A robot's rear-mounted motor drives a wrist gear far ahead of it through this shaft. Measured from the shaft's motor end, a disc coupling with a 35 mm clamping bore grips it there, and its flexible disc lies 2.5 mm behind that end. At 853.5 mm the shaft meets the collar of a hardened spline hub, whose 31.44 mm spigot reaches 30 mm back into it. The spline's middle, 899 mm from the disc, is the only other support. The shaft turns at up to 4,720 rpm and carries 22 N m at peak. It runs dry inside a closed arm. There are two in each robot, so 8,000 a year.

Speed rules here, not strength. A solid 35 mm bar on an 899 mm span would first whirl near 5,300 rpm, only 12% above its top speed. A 35 x 2 mm tube has its steel further out and gets to about 7,000 rpm.

The torque's stress is trifling: where the wall is thinnest, 22 N m makes about 7 MPa. The hub's grip makes far more. Over a spigot bored to 22 mm, 0.04 mm of interference presses with about 22 MPa and stretches the 1.8 mm wall with about 200 MPa. Plain S355 precision tube yields at 355 MPa and will do, bought with stock outside to grind down to 35 mm, and sawn to 853.5 mm.

What it does need is to run true. The outside and the hub's seat are ground in one holding, so they share an axis. The seat is 31.4 mm in diameter, which grips the spigot by 0.04 mm with no weld to pull the tube crooked. It is 32 mm deep, 2 more than the spigot, so the hub's collar always comes home on the end face.

Grinding doesn't centre the drawn bore between the ends. If that lies only 0.05 mm off the outside's axis, the tube's mass centre is 0.18 mm off, and at 4,720 rpm balance grade G 6.3 allows 0.013 mm. So each shaft is balanced to G 6.3 with its hub pressed in, before it goes into the arm.

The model, in CadQuery:

```python
"""Drive shaft, along z. The origin is level with the wrist's centre, far ahead: the motor end is at z = -1356, the hub's end at z = -502.5."""

import cadquery as cq

FOREARM_L = 1200
ARM_BACK = -201
NOSE_SEAM = -350
WRIST_MOTOR_REACH = 40
BEARING_WASHER = (42.1, 52, 2.5)  # a washer in the wrist: bore, outside, thickness; only the thickness counts here, as it helps to place the shaft's hub end
PINION_X = NOSE_SEAM - BEARING_WASHER[2]
SHAFT_TUBE, SHAFT_SEAT = (35, 2), (31.4, 30, 0.04)  # outside and wall; the ground seat of the hub: bore, length, interference (120 N m, against 22)
DISC_COUPLING = (69, 32, 5)  # outside, length of a hub, gap for the discs
SPLINE = (1, 17, 22)
SPLINE_HUB_L = 58

PINION_END = -118
SPLINE_END = PINION_END + SPLINE[2]
SHAFT_BORE = SHAFT_TUBE[0] - 2 * SHAFT_TUBE[1]
DISC_COUPLING_X = ARM_BACK - FOREARM_L + WRIST_MOTOR_REACH + DISC_COUPLING[2] / 2
SHAFT_START, SHAFT_END = DISC_COUPLING_X + DISC_COUPLING[2] / 2, PINION_X + SPLINE_END + 4 - SPLINE_HUB_L

shaft = (
    cq.Workplane("XY", origin=(0, 0, SHAFT_START))
    .circle(SHAFT_TUBE[0] / 2)
    .circle(SHAFT_BORE / 2)
    .extrude(SHAFT_END - SHAFT_START)
    .faces(">Z")
    .workplane(origin=(0, 0, SHAFT_END))
    .hole(SHAFT_SEAT[0], SHAFT_SEAT[1] + 2)
)

result = shaft
```
